Each arm of an outdoor folding chair has a round foam pad, 37 mm thick and 264 mm long, on a 22 mm tube. It needs a cover that feels comfortable under a forearm, hides the foam's ends from the side and keeps off most of the rain.

The arm's tube is straight for 292 mm, between two bends, and the pad begins where the front bend ends. The cover is finished on its own, then slipped over the pad before the tube goes in, so it can't rely on being closed around the arm afterwards. It should not creep round or along in use. Two per chair, 40,000 a year.

Because it is closed before it meets the pad, the cover can be a plain oblong of coated polyester, die-cut, folded round and lockstitched into a tube. It is 290 mm long, so it reaches 13 mm past the pad at each end; in front that covers the start of the bend.

Over the top it is curved to a 36 mm bore. The pad is 1 mm larger, but that alone doesn't grip, since cloth doesn't hold a curve. The pad measures 116 mm round. If the lap hung 3 mm clear of it, the closed cover would measure 124 mm round inside, and would be loose and could creep round and along. The oblong is therefore 130 mm wide, 11 mm narrower than such a cover would take. The cover is 113 mm round inside, and the foam presses against the cloth all round and keeps it from creeping.

Below, the sides lean in by 12° to a flat lap, 10 mm wide, where the cover is sewn shut. The lap lies against the underside of the pad, which keeps the seam away from the forearm, and it gives the needle a flat place to work. The outer edge runs on 4 mm past the lap. The cover is about 38 mm wide outside. It is drawn as it is sewn, with the lap 3.6 mm inside the pad's outline; on the pad, the foam pushes the lap out until the cover is nearly round.

The part in CadQuery (millimetres):

```python
"""Arm sleeve. From the edge of its flap round the outer side, the top and the inner side, back to the lap."""

from math import cos, radians, sin
import cadquery as cq

CLOTH_T = 1
SEAM_GAP = 0.1
ARM_LENGTH = 290
ARM_R = 18.5
ARM_DROP = 16.5  # makes the closed cover 113 round inside, 3 less than its pad, so that the foam grips it
ARM_ANGLE, ARM_FOLD_R, ARM_LAP = 12, 11, 10  # its flanks lean in to a flat lap, where it is sewn shut
ARM_FLAP = 4
PLY = CLOTH_T + SEAM_GAP


def flank(drop):
    """One side of an arm's wrap, down to a flat this far below the tube's middle. Gives its straight length and where the flat begins."""
    s, c = sin(radians(ARM_ANGLE)), cos(radians(ARM_ANGLE))
    run = (drop - ARM_FOLD_R - (ARM_R - ARM_FOLD_R) * s) / c
    return run, (ARM_R - ARM_FOLD_R) * c - run * s


(INNER_FLANK, INNER_FLAT), (OUTER_FLANK, OUTER_FLAT) = flank(ARM_DROP - PLY), flank(ARM_DROP)
ARM_FOLDS = [(ARM_FLAP + ARM_LAP / 2 + OUTER_FLAT, 90 - ARM_ANGLE, ARM_FOLD_R), (OUTER_FLANK, 180 + 2 * ARM_ANGLE, ARM_R),
             (INNER_FLANK, 90 - ARM_ANGLE, ARM_FOLD_R), (ARM_LAP / 2 + INNER_FLAT, 0, 0)]
folds = ARM_FOLDS
width = ARM_LENGTH
thickness = CLOTH_T

path = cq.Workplane("XZ").moveTo(0, 0)
x, z, heading = 0, 0, 0
for run, angle, radius in folds:
    x, z = x + run * cos(heading), z + run * sin(heading)
    path = path.lineTo(x, z)
    if angle:
        cx, cz = x - radius * sin(heading), z + radius * cos(heading)
        middle = heading + radians(angle) / 2
        heading += radians(angle)
        x, z = cx + radius * sin(heading), cz - radius * cos(heading)
        path = path.threePointArc((cx + radius * sin(middle), cz - radius * cos(middle)), (x, z))

result = cq.Workplane("YZ").rect(width, thickness).sweep(path)
```
